- Covers and guides the bending zone over the wrist of a hand orthosis. A separate steel leaf does the pushing, so this piece must bend easily and never take the thrust.
- Datum: the slider's top face, midway between its four screws; x to the fingers, y to the little finger.
- Rear: four flanged spacers at x ±6.5, y ±11.8, with barrels 4.2 mm across and 1.5 mm long, standing at z 0.5.
- Front: two M3 screws at x 69.5, y ±9, on a face that slopes 4° down at rest and lies at z −2.3 there.
- The steel leaf, 0.5 mm thick, lies beneath from y −14.8 to −6, from x −10 forward.
- The supports end at x 16 and begin again at x 62.
- The front swings 27° up and 28° down from rest, about a pin that lies at x 30, z −29 at rest. Meanwhile the slider runs 14.8 mm back for up and 13.8 mm forward for down.
- Against skin warmth and sweat; 100 a year.

Bending is the whole job, so I make it of PA12, 1.2 mm thick, sintered lying flat so that it bends along its layers. Over the free 46 mm, 28° gives an average strain of 0.6 × 0.49 / 46 = 0.6 %. The bend is not even, though. Fully down, the front pad's rear edge lies 41 mm ahead of the slider's edge and 20 mm below it. Against the line between the two, the plate turns 24° at the slider and only 4° at the pad. At the slider's edge it so bends as sharply as an even bend of 4 × 24 − 2 × 4 = 88° would: 0.6 × 1.54 / 46 = 2 %.

To soften it further, 21 rows of six slots lie across the bend. Each row takes out about two thirds of the width, so the webs left in it bend about half as sharply again: about 3 % in the row at the slider's edge, x 16. PA12 does not snap at that, but bent day after day it can crack there. Look at that row at each service, and change the plate at the first crack; the leaf still drives the hand. A seam splits the plate into two straps, which only the front pad joins.

The rear floats. One long slot, 4.5 mm wide, takes the two spacers on each side, and the 1.2 mm plate has 0.3 mm of height to slide in. As it lies 0.85 mm above the leaf's middle, bending shifts it by about 0.4 mm; the slots leave 0.8 mm ahead of the front spacers. A second, narrower slot lies beside each of these, nearer the middle.

At the front it thickens to 2.4 mm under the screws, and is cut away below for the leaf.

The part in CadQuery (millimetres):

```python
"""Dorsal plate. Two perforated straps that bend over the wrist."""

from math import cos, radians, sin
import cadquery as cq

WRIST_ROD_OUT, WRIST_TRAVEL = 0.8, 13.8
PLATE, PLATE_HALF, PLATE_SEAM = 1.2, 15.2, 0.5
TAIL_X = (-26.6, -28.6)  # thumb side, little-finger side
SCREW_X, SCREW_Y = 6.5, 11.8
SLOT_W, INNER_SLOT_W, INNER_SLOT_Y = 4.5, 3.8, 3.9
FIELD_X, FIELD_LENGTH, FIELD_BEND = 10, 52, 4
FIELD_R = FIELD_LENGTH / radians(FIELD_BEND)
ROWS, ROW_PITCH, COLUMNS, PERFORATION = 21, 2.42, (3, 7.7, 12.4), (3.3, 1.15)
FRONT_PAD, FRONT_PAD_LENGTH, FRONT_SCREW_AT, FRONT_SCREW_Y = 2.4, 11.8, 7.6, 9
FIELD_END = cq.Location(
    (FIELD_X + FIELD_R * sin(radians(FIELD_BEND)), 0, -FIELD_R * (1 - cos(radians(FIELD_BEND)))),
    (0, 1, 0),
    FIELD_BEND,
)
HAND = FIELD_END * cq.Location((FRONT_SCREW_AT, 0, 0))
SPACER = (4.2, 1.5, 7.6, 0.6)  # barrel across and long, flange across and thick
PUSH_LEAF = 0.5
PUSH_LEAF_Y = (-14.8, -6)
PLATE_SLOT = (-SCREW_X - WRIST_TRAVEL, SCREW_X + WRIST_ROD_OUT)


def bend(angle, lift, beyond=0):
    """The (x, z) point at an angle along the bend, lifted off it, and a length beyond along the tangent."""
    a = radians(angle)
    r = FIELD_R + lift
    return FIELD_X + r * sin(a) + beyond * cos(a), r * cos(a) - FIELD_R - beyond * sin(a)


low, high = PUSH_LEAF, PUSH_LEAF + PLATE
width = PLATE_HALF - PLATE_SEAM / 2

part = cq.Workplane("XY")
for side, tail in zip((-1, 1), TAIL_X):
    seam = (0, side * PLATE_SEAM / 2, 0)
    strap = (
        cq.Workplane("XZ", origin=seam)
        .moveTo(tail, low)
        .lineTo(FIELD_X, low)
        .threePointArc(bend(FIELD_BEND / 2, low), bend(FIELD_BEND, low))
        .lineTo(*bend(FIELD_BEND, low, FRONT_PAD_LENGTH))
        .lineTo(*bend(FIELD_BEND, high, FRONT_PAD_LENGTH))
        .lineTo(*bend(FIELD_BEND, high))
        .threePointArc(bend(FIELD_BEND / 2, high), (FIELD_X, high))
        .lineTo(tail, high)
        .close()
        .extrude(-side * width)
    )
    pad_side = (
        cq.Workplane("XZ", origin=seam)
        .polyline([(0.6, 1), (0.6, high), (2.4, FRONT_PAD), (FRONT_PAD_LENGTH, FRONT_PAD), (FRONT_PAD_LENGTH, 1)])
        .close()
        .extrude(-side * width)
    )
    strap = strap.union(cq.Workplane(obj=pad_side.val().moved(FIELD_END)))
    part = strap if side == -1 else part.union(strap)

bridge_y = PUSH_LEAF_Y[1] + 0.2
bridge = (
    cq.Workplane("XY")
    .box(FRONT_PAD_LENGTH - 1, PLATE_HALF - bridge_y, 1, centered=False)
    .translate((1, bridge_y, 0))
)
part = part.union(cq.Workplane(obj=bridge.val().moved(FIELD_END)))

for y, slot_width in ((SCREW_Y, SLOT_W), (INNER_SLOT_Y, INNER_SLOT_W)):
    slots = (
        cq.Workplane("XY")
        .pushPoints([(sum(PLATE_SLOT) / 2, side * y) for side in (-1, 1)])
        .slot2D(PLATE_SLOT[1] - PLATE_SLOT[0] - (SLOT_W - SPACER[0]) + slot_width, slot_width)
        .extrude(8, both=True)
    )
    part = part.cut(slots)

perforations = (
    cq.Workplane("XY")
    .pushPoints([(FIELD_X + 1.4 + row * ROW_PITCH, side * y) for row in range(ROWS) for y in COLUMNS for side in (-1, 1)])
    .slot2D(*PERFORATION, 90)
    .extrude(8, both=True)
)
part = part.cut(perforations)

front_slots = (
    cq.Workplane(cq.Plane(HAND))
    .pushPoints([(0, 3 - FRONT_SCREW_Y), (0, FRONT_SCREW_Y - 3)])
    .slot2D(6 + 3.3, 3.3, 90)
    .extrude(4, both=True)
)
part = part.cut(front_slots)

result = part
```
